On the ends of a drone's two landing skids, caps keep the carbon tubes off the ground and stop dirt and water from getting in. Each tube is 20 mm across outside, and its axis must lie 14 mm above level ground; a cap carries 36 N at rest and several times that in a hard landing. It is pushed on by hand, must stay on when dragged over gravel, and lives in sun, rain and air from -20 to 50 °C; 16,000 are needed a year.

EPDM stands sun, rain and frost, and is soft enough to grip the tube by itself. The cap is a plain round cup, so it can be fitted in any position.

Its outside is 28 mm across as moulded. Stretched over the tube it grows to about 28.4 mm, which leaves 4.2 mm under the tube and puts the axis at 14.2 mm; the 36 N at rest squeeze the rubber by roughly 0.2 mm, and so bring the axis down to about 14 mm. The bore is 19.4 mm, so it stretches by 0.6 mm over the tube and grips along 18 mm. A small chamfer at the mouth starts it on the tube.

The closed end is 3 mm thick, because the tube's sharp rim bears on it when the skid strikes something end on. The wall of 4.3 mm gives the rubber some depth to cushion a landing. A shallow groove runs round the outside.

The cup has no undercut inside, so the soft moulding strips off its core.

The model, in build123d:

```python
"""Skid cap."""

from build123d import *

def outline(corners, radius=0, plane=Plane.XY):
    face = Face(Wire.make_polygon([(*corner, 0) for corner in corners]))
    return plane * (face.fillet_2d(radius, face.vertices()) if radius else face)


def section(corners):
    """Half the section of a round piece, as (radius, z)."""
    return outline(corners, plane=Plane.XZ)


def turned(corners):
    """A plain round piece from half its section."""
    with BuildPart() as piece:
        revolve(section(corners), Axis.Z)
    return piece.part


SKID_D = 20
FOOT_D = 28
FOOT_LENGTH = 22

r, inner = FOOT_D / 2, SKID_D / 2 - 0.3

result = turned([(0, 3), (r - 1.5, 3), (r, 1.5), (r, -4), (r - 0.4, -5), (r, -6), (r, 5 - FOOT_LENGTH), (r - 2, 3 - FOOT_LENGTH), (inner + 0.8, 3 - FOOT_LENGTH),
               (inner, 4 - FOOT_LENGTH), (inner, 0), (0, 0)])
```
